Driven by a steel M5 x 0.8 screw, this nut pushes two links that raise a robot arm's mast. The datum is the point where the screw's axis crosses the links' pivot axis. One link lies on each side, 1.5 mm thick, with its inner face 3.7 mm from the datum and an eye of 3.1 mm. Beyond the links, from 5.3 mm outward, plastic rails guide the nut over a 20 mm stroke, with a gap that narrows from 3.3 mm to 3.1 mm at the walls; these stand 15.8 mm out, and cables run 5.7 mm above the screw. Thrust is 220 N at the motor's rated torque and reaches 390 N at its peak, with the links up to 27 degrees off the screw's line at that load. The space is closed and greased, and 100,000 arms are built a year.

The nut must swivel in the links, slide in the rails and run on steel. Brass C360 does all three without seizing, and cuts fast on a bar lathe.

Both trunnions are turned with the body in one chucking, so they share one axis. They are 3 mm thick and end 11 mm from the centre: the inner part carries the link, the outer part runs in the rail. The body, 9 mm across and 7 long, leaves 0.2 mm to each link. It is then drilled and tapped across, which gives at least 7.5 mm of thread.

At the peak each link presses with 195 N along the screw and 97 N across it, and the rail answers the 97 N further out. As the rails' gap narrows outward, they bear on the trunnion's end, 6.25 mm beyond the link's middle. Together these forces bend the trunnion's root by some 635 N mm; over 2.65 mm³ that is 240 MPa. Half-hard C360 yields at some 310 MPa, so the trunnion holds by a factor of only 1.3, and the bar must be bought half-hard.

The model, in FreeCAD:

```python
"""Trunnion nut about the datum: the trunnions lie along z, the screw runs along x, and the cables pass on the +y side."""

import FreeCAD as App
import Part
from FreeCAD import Vector

LEAD_IN = 0.3
SCREW_D = 5
NUT_STEPS = [(3, -11, -3.5), (9, -3.5, 3.5), (3, 3.5, 11)]


def turned(profile):
    """A profile of corners (r, z) revolved about z."""
    points = [Vector(r, 0, z) for r, z in profile]
    face = Part.Face(Part.makePolygon(points + points[:1]))
    return face.revolve(Vector(0, 0, 0), Vector(0, 0, 1), 360)


def stepped(*steps):
    """Profile of a shaft from steps (diameter, from, to), with both ends chamfered for lead-in."""
    points = [p for d, a, b in steps for p in ((d / 2, a), (d / 2, b))]
    (r0, z0), (r1, z1) = points[0], points[-1]
    return [(0, z0), (r0 - LEAD_IN, z0), (r0, z0 + LEAD_IN), *points[1:-1], (r1, z1 - LEAD_IN), (r1 - LEAD_IN, z1), (0, z1)]


def seat_along(d, x0, x1):
    return Part.makeCylinder(d / 2, x1 - x0, Vector(x0, 0, 0), Vector(1, 0, 0))


nut = turned(stepped(*NUT_STEPS))
nut = nut.cut(seat_along(SCREW_D, -6, 6))

result = nut
Part.show(result)
```
